The front half of a humanoid's head: it holds the cameras and the dark face panel, and it is what people look at. Two a year, painted a pale colour.

Take the top of the neck's plate as z = 0 and the neck's axis as x = y = 0, with -y forward. Four M3 screws come up through the plate at x ±20, y -17 and x ±17, y 5. Two camera cables rise through a 14 mm hole at y = -9.

A sheet carrying two upright depth cameras is screwed on from behind: its front face is at y = -37, with M3 screws at x ±62, z 69 and 105. The 3 mm face panel lies at y = -59, also put in from behind. The rear half of the head meets you at y = 14, with M3 screws at x ±55, z 33 and 141.

The head may be 160 mm wide and 200 high. The cameras give off 7 W. Struts shake it at every step, so keep it light.

A closed, rounded shell with posts inside would need a costly mould. At two a year it is printed from PA12 powder and painted.

The outline is an upright stadium, 144 mm wide and 182 high, with 2.5 mm walls to keep it light. In front the rim is 9 mm deep round a 105 x 143 mm opening, with rounded edges. The face panel is glued to the back of this rim, so no screw shows.

Where the head meets the neck's plate its underside is cut flat, and a 9 mm pad above takes the four neck screws. Four posts, 22 mm long, bring the camera sheet to y = -37, and four more meet the rear half. All have 4 mm holes for melted-in brass threads, since screws would soon strip the nylon.

Through the walls alone, about 0.09 m² for the whole head at some 3 W/m²K, the cameras' 7 W would leave the air inside about 26 K warmer than the room. A slot in the floor hardly helps without a way out above it. So six slots of 4 x 40 mm, measured along the curve, let warm air out through the crown. Six more low in the curved underside, three on each side, let air in, with a slot of 28 x 7 mm in the floor. At 15 K above the room some 0.17 litres a second rise the 160 mm between them and carry off 3 W, and the walls take the other 4 W. The low slots lie ahead of the pad, so the wall beside it, which carries the head, stays whole. A plain 32 mm disc stands 3 mm proud on each side.

The model, in CadQuery:

```python
"""Head shell. The pale rim and the front half of the head; it stands on a pad on the neck's plate.
Heights are counted from the robot's ground: the plate's top, z = 0 in the brief, is z = 1472 here."""

import cadquery as cq

HEAD_W, HEAD_H, HEAD_Z, HEAD_FRONT, HEAD_SPLIT = 144, 182, 1559, -68, 14
FACE_W = 105
FACE_H = 143
FACE_Y = -59
CAMERA = (19, 79, 23)
HEAD_PLATE, HEAD_SCREWS = (1464, 1472), [(-20, -17), (20, -17), (-17, 5), (17, 5)]
HEAD_FLOOR, HEAD_VENT = 1474.5, 28  # the floor inside the head, and the width of the vent in it
OUTLETS, INLETS = (-45, -37, -29, -21, -13, -5), (-53, -46, -39)  # along y: the air slots in the crown, and those low on each side, ahead of the pad


def both(points):
    """The points and their mirror images across the second axis."""
    return [*points, *[(-x, z) for x, z in points]]


def block(x0, y0, x1, y1, z0, z1):
    return cq.Workplane(origin=(x0, y0, z0)).box(x1 - x0, y1 - y0, z1 - z0, centered=False)


def stadium(w, h, start, end):
    """An upright slot about the head's centre, extruded between two places along y."""
    return cq.Workplane("XZ", origin=(0, start, HEAD_Z)).slot2D(h, w, 90).extrude(start - end)


def rods(d, spots, start, end):
    """Cylinders at (x, z) between two places along y."""
    return cq.Workplane("XZ", origin=(0, start, 0)).pushPoints(spots).circle(d / 2).extrude(start - end)


def head_room(wall):
    """The hollow; it ends on a flat floor where the head's underside is cut away for the plate."""
    room = stadium(HEAD_W - 2 * wall, HEAD_H - 2 * wall, FACE_Y, HEAD_SPLIT + 1)
    room = room.faces("<Y").edges().fillet(3)
    return room.cut(block(-60, -47, 60, 80, 1440, HEAD_FLOOR))


CAMERA_BACK = FACE_Y + CAMERA[2] - 1
CAMERA_POSTS = both([(62, HEAD_Z - 18), (62, HEAD_Z + 18)])
HEAD_POSTS = both([(55, HEAD_Z - 54), (55, HEAD_Z + 54)])

# the rim, rounded outside and towards the face
head = stadium(HEAD_W, HEAD_H, HEAD_FRONT, HEAD_SPLIT).faces("<Y").edges().fillet(8.5)
head = head.cut(stadium(FACE_W, FACE_H, HEAD_FRONT, FACE_Y + 1))
head = head.newObject(head.faces("<Y").val().innerWires()[0].Edges()).fillet(8)
head = head.cut(head_room(2.5))

# the pad on the neck's plate, and the vent ahead of it
pad = block(-24, -36, 24, HEAD_SPLIT - 1, HEAD_PLATE[1] - 1, HEAD_PLATE[1] + 9).edges("|Z").fillet(4)
vent = block(-HEAD_VENT / 2, -44, HEAD_VENT / 2, -37, HEAD_PLATE[1], HEAD_FLOOR).edges("|Z").fillet(2)
head = head.union(pad).cut(block(-60, -44, 60, 80, 1440, HEAD_PLATE[1])).cut(vent)

# the air slots
outlets = (
    cq.Workplane(origin=(0, 0, HEAD_Z + HEAD_H / 2 - 8))
    .pushPoints([(0, y) for y in OUTLETS])
    .slot2D(40, 4)
    .extrude(9)
)
inlets = (
    cq.Workplane(origin=(0, 0, HEAD_PLATE[1]))
    .pushPoints([(x, y) for y in INLETS for x in (-45, 45)])
    .slot2D(30, 4)
    .extrude(36)
)
head = head.cut(outlets).cut(inlets)

# the cable's hole and the screws in the pad
cable = cq.Workplane(origin=(0, -9, 1460)).circle(14 / 2).extrude(30)
screws = cq.Workplane(origin=(0, 0, HEAD_PLATE[1])).pushPoints(HEAD_SCREWS).circle(4 / 2).extrude(9)
head = head.cut(cable).cut(screws)

# the posts for the camera and for the back of the head
head = head.union(rods(10, CAMERA_POSTS, FACE_Y, CAMERA_BACK))
head = head.cut(rods(4, CAMERA_POSTS, CAMERA_BACK - 7, CAMERA_BACK))
head = head.union(rods(10, HEAD_POSTS, HEAD_SPLIT - 14, HEAD_SPLIT))
head = head.cut(rods(4, HEAD_POSTS, HEAD_SPLIT - 7, HEAD_SPLIT))

# the round caps on the sides
for x in (HEAD_W / 2 - 1, -HEAD_W / 2 - 3):
    head = head.union(cq.Workplane("YZ", origin=(x, -6, HEAD_Z + 3)).circle(32 / 2).extrude(4))

result = head
```
